The core guides the field of a 0.37 kW, three-phase, four-pole motor at 50 Hz and holds its winding.

- Datum: the core's front face, on the motor axis.
- Rotor: 59.4 mm outside, 75 mm long, level with the datum; air gap 0.25 to 0.4 mm.
- Winding: 24 coil sides, each of 136 wires, 0.5 mm bare diameter, filling under half of its slot. The wires are fed in from the bore.
- Frame: aluminium, bore 102.00 mm, with a 100 mm collar that the front face stops against. It is fitted hot.
- A 3 mm pin comes through the frame 46 mm behind the datum, 7.5° from the top. A slot is centred at the top.
- Torque on the core: 2.6 N m, double at starts, also when the frame is 80 K warmer than at assembly.
- 5,000 a year.

An alternating field would drive eddy currents in solid steel, so the core is a 75 mm stack of 0.5 mm electrical sheet, stamped and interlocked in the die. The bore is 60 mm, for a 0.3 mm gap.

Each coil side gets its own slot, from 31.2 to 43 mm radius. The flanks lean by 7.5°, which keeps the teeth parallel at 3.8 mm, so no part of a tooth saturates first. Six teeth make a pole, and half its flux returns behind the slots: 6 x 3.8 x 0.64 / 2 = 7.3 mm of steel needed. There are 8. The slot mouths are 2.2 mm, wide enough for the wires and half the slot's width there, which leaves lips to hold the coils in.

The outside is 102.09 mm, a 0.09 mm shrink fit. At 80 K the aluminium has grown away from it, so a hole 3 mm wide and 4 mm deep takes the pin. It sits over a tooth, where the steel is deepest.

CAD program (build123d, mm):

```python
"""Stator core, built along z from its front face at z = 0, with x upward. STACK_X and PIN_X are stations along the whole motor; only their difference counts here."""

import math
from build123d import *

STATOR_GRIP = 0.09
STATOR_D = 102
STACK_X = 209
STACK_L = 75
STATOR_BORE = 60
SLOTS, TOOTH_W, SLOT_FROM, SLOT_TO, SLOT_MOUTH = 24, 3.8, 31.2, 43, 2.2
SLOT_ANGLE = 180 / SLOTS  # the flanks of a slot lean by this, so that the teeth are parallel
SLOT_CENTRE = (SLOT_TO + TOOTH_W / 2) / (1 + math.sin(math.radians(SLOT_ANGLE)))
PIN_X = 255
PIN_D = 3
PIN_DEPTH = 4


def tan(degrees):
    return math.tan(math.radians(degrees))


def polar(radius, degrees):
    return radius * math.cos(math.radians(degrees)), radius * math.sin(math.radians(degrees))


def outline(corners):
    """A face through (u, v) or (u, v, radius)."""
    points = [corner[:2] for corner in corners]
    clockwise = sum(a[0] * b[1] - a[1] * b[0] for a, b in zip(points, points[1:] + points[:1])) < 0
    with BuildSketch() as face:
        Polygon(*points[::-1 if clockwise else 1], align=None)
        for u, v, *radius in corners:
            if radius:
                fillet(face.vertices().sort_by_distance((u, v, 0))[0], *radius)
    return face.sketch


def oblong(u0, u1, v0, v1, *radius):
    return [(u0, v0, *radius), (u1, v0, *radius), (u1, v1, *radius), (u0, v1, *radius)]


def turned(profile):
    """A solid of revolution about z through (r, z) or (r, z, radius)."""
    with BuildPart() as solid:
        with BuildSketch(Plane.XZ):
            add(outline(profile))
        revolve(axis=Axis.Z)
    return solid.part


def tube(bore, outside, start, end):
    return turned(oblong(bore / 2, outside / 2, start, end))


def pin_place(x):
    """The stator's pin, on the core's outside, in a piece whose front is at x."""
    return radial(SLOT_ANGLE, STATOR_D / 2, PIN_X - x)


def flank(inset, x):
    """Half the width of a stator slot at x."""
    return x * tan(SLOT_ANGLE) - (TOOTH_W / 2 + inset) / math.cos(math.radians(SLOT_ANGLE))


def slot(inset, start):
    """A stator slot along x, from the radius start outward."""
    r = SLOT_TO - SLOT_CENTRE - inset
    x, y = polar(r, 90 + SLOT_ANGLE)
    narrow = flank(inset, start)
    with BuildSketch() as face:
        with BuildLine():
            Polyline((SLOT_CENTRE + x, y), (start, narrow), (start, -narrow), (SLOT_CENTRE + x, -y))
            ThreePointArc((SLOT_CENTRE + x, -y), (SLOT_CENTRE + r, 0), (SLOT_CENTRE + x, y))
        make_face()
    return face.sketch


def stator_stack():
    with BuildPart() as core:
        with BuildSketch():
            Circle((STATOR_D + STATOR_GRIP) / 2)
            Circle(STATOR_BORE / 2, mode=Mode.SUBTRACT)
            with PolarLocations(0, SLOTS):
                add(slot(0, SLOT_FROM), mode=Mode.SUBTRACT)
                Rectangle(SLOT_FROM, SLOT_MOUTH, align=(Align.MIN, Align.CENTER), mode=Mode.SUBTRACT)
        extrude(amount=STACK_L)
    return core.part


def radial(angle, radius, z):
    """A place whose z points away from the axis."""
    return Rot(Z=angle) * Pos(radius, 0, z) * Rot(Y=90)


with BuildPart() as core:
    add(stator_stack())
    add(pin_place(STACK_X) * tube(0, PIN_D, -PIN_DEPTH, 1), mode=Mode.SUBTRACT)

result = core.part
```
